- Where: in the finger joints of a robot hand, ten in each, 2,000 a year.
- Job: spaces a small ball bearing off one segment, and stops the other segment from tilting.
- Datum: the flat face of the segment that carries the joint's screw.
- The bearing's inner ring, 3 mm bore and 4.4 mm outside, must stand 1.5 mm above the datum. An M3 screw clamps ring and collar to the segment. Nothing may touch the bearing's shields or outer ring.
- The other segment hangs on the bearing's flange and shows a flat land 0.8 mm above the datum. The land is held to ±0.03 mm from the flange's seat, so it keeps its place from the bearing, 0.7 mm below the inner ring's end, and not from the datum. It reaches at least 6.4 mm from the joint's axis all round, with an 8 mm hole in the middle.
- Play to that land: 0.05 mm, and 0.01 to 0.10 mm in nearly every joint.
- Load: 0.7 N m of tilt at stall, while turning slowly. Dry.

The play depends on one distance, from the nose to the thrust face: 1.5 - 0.75 = 0.75 mm, against 0.7 mm from the inner ring's end to the land. The collar is turned from 6061-T6, with the nose and the thrust face cut in one chucking, so their distance holds to ±0.02 mm.

The foot is 0.75 mm high, which leaves 0.05 mm under the land at 0.8 mm. It is 12 mm across: it overlaps the land by 2 mm all round the 8 mm hole and its 6 mm radius stays inside the land's 6.4 mm. A smaller foot would meet the tilt on a shorter lever and press harder.

The nose is 5 mm across and ends 1.5 mm above the datum. Its 0.3 mm chamfer brings the end face down to 4.4 mm, so it bears on the inner ring alone. The bore is 3.1 mm, close on the M3 screw. Black anodising gives the thrust face a hard skin against the plastic land.

CAD program (CadQuery, mm):

```python
"""Thrust collar."""

import cadquery as cq

T = 4  # thickness of the joint's segments
M3_CLOSE = 3.1
PIVOT_H = 4
FLANGE_H = 0.9
GAP = 0.6  # between layers
LAYER = T + GAP
SPACER_D = 5
BUSH_CHAMFER = 0.3
LAND_DEPTH = 0.2
THRUST_PLAY = 0.05
THRUST_FOOT = (12, GAP + LAND_DEPTH - THRUST_PLAY)  # takes the links' tilt, 0.7 N m at stall, off the bearing
SPACER_L = LAYER + FLANGE_H - PIVOT_H
d = SPACER_D
length = SPACER_L
foot = THRUST_FOOT

tube = (
    cq.Workplane("XY")
    .circle(d / 2)
    .extrude(length)
    .faces(">Z")
    .edges()
    .chamfer(BUSH_CHAMFER)
    .union(cq.Workplane("XY").circle(foot[0] / 2).extrude(foot[1]))
    .faces(">Z")
    .workplane(origin=(0, 0, 0))
    .hole(M3_CLOSE)
)

result = tube
```
